A robot's cable harness runs down the middle of its base joint, through a hollow shaft that spins at up to 4,050 rpm. Something has to keep the wires off that shaft. It should be held by the shoulder above and turn with it.

Take the reducer's upper face as datum. The shoulder's wall lies on it, 10 mm thick, with a 70 mm bore on the axis; a cable bracket is later screwed on so that it reaches over one edge of that bore. Below the datum the shaft has a 35 mm bore and ends 88 mm down. The harness is tied above and below, twists by 170° each way and slides a little as it does. Leave it as much room as you can. It runs dry, indoors, and 400 are needed yearly.

Wires will rub on this piece for its whole life, so I want a smooth, slippery plastic that machines well: acetal, turned from tube. A mould wouldn't pay at 400.

The tube is 33 mm outside, 1 mm clear of the spinning shaft all round, and 28 mm inside. That leaves a 2.5 mm wall, stiff enough at this length while giving most of the hole to the harness. It reaches 99 mm below the datum, 11 mm past the shaft's end, so a wire that sags sideways still can't touch the shaft.

A collar 9.5 mm thick sits in the shoulder's bore. At 70.08 mm it is a light press, and half a millimetre remains between it and the reducer. The bracket above stops it from working out. The upper mouth widens from 28 to 32 mm over 4 mm, so the twisting wires don't bear on a sharp edge.

The model, in build123d:

```python
"""J1 sleeve. z = 0 is the reducer's upper face, and Z points down."""

from collections import namedtuple
from build123d import *

LEAD_IN = 0.5
OUTPUT_WALL = {"J1": 10, "J2": 12, "J3": 8, "J4": 8, "J5": 5}
Sleeve = namedtuple("Sleeve", "collar_d d bore length")
SLEEVES = {"J1": Sleeve(70, 33, 28, 109), "J4": Sleeve(42, 19.5, 16.5, 66)}


def revolved(profile):
    """The solid of a profile of (radius, z) about Z."""
    with BuildPart() as part:
        with BuildSketch(Plane.XZ):
            Polygon(*profile, align=None)
        revolve(axis=Axis.Z)
    return part.part


def turned(outside, inside):
    return revolved(outside + (inside or [(0, outside[0][1]), (0, outside[-1][1])])[::-1])


def rim(d, low, high, lead=LEAD_IN):
    return [(d / 2 - lead, low), (d / 2, low + lead), (d / 2, high - lead), (d / 2 - lead, high)]


def sleeve_profile(joint):  # keeps the harness off the spinning hollow shaft; its collar is shut in between reducer and cable bracket
    sleeve, wall = SLEEVES[joint], OUTPUT_WALL[joint]
    end = sleeve.length - wall
    return [*rim(sleeve.collar_d + 0.08, -wall, -0.5), (sleeve.d / 2, -0.5), (sleeve.d / 2, end)], [(sleeve.bore / 2 + 2, -wall), (sleeve.bore / 2, 4 - wall), (sleeve.bore / 2, end - 1), (sleeve.bore / 2 + 0.5, end)]


result = turned(*sleeve_profile('J1'))
```
